In the side of a robot's elbow, a hand opening gives access to cable plugs, and this part covers it against carton dust. On the flat aluminium face, measured from the lower rear of four M5 threads, the other threads lie 26 mm forward, 133 mm up, and both; the opening runs from 16 mm behind to 30 mm ahead, and from 8 to 119 mm up. A wall stands 20 mm behind that thread, and the face ends 47 mm ahead of it; nothing loads the part, and 300 a year are needed.

A cover without load can be plain sheet. I take 3 mm S235, which stays flat between screws 133 mm apart.

The plate measures 55 × 149 mm. Its rear edge stops 1 mm short of the wall, which still leaves 3 mm of overlap on the opening there, and 6 mm at the front. Above and below, the screws set the size: their centres lie 8 mm from the edge.

Four 5.5 mm holes give the M5 screws some play, so the threads need no close positions. The corners are rounded to 12 mm. Laser cutting makes outline and holes in one go; tumbling removes the burrs, and powder coating follows.

The model, in CadQuery:

```python
"""Chin plate. x runs forward and y up from the elbow's axis, so the lower rear thread is at (114, -91); z = 0 is the outer face."""

import cadquery as cq

CLEAR = {3: 3.4, 4: 4.5, 5: 5.5, 6: 6.6, 8: 9, 10: 11, 12: 13.5, 16: 18}

CHIN_SCREWS = [(x, z) for x in (114, 140) for z in (-91, 42)]

SHEET = 3

result = (
    cq.Workplane("XY", origin=(95, -99, 0))
    .box(150 - 95, 50 + 99, SHEET, centered=False)
    .edges("|Z")
    .fillet(12)
    .faces(">Z")
    .workplane(origin=(0, 0, 0))
    .pushPoints(CHIN_SCREWS)
    .hole(CLEAR[5])
)
```
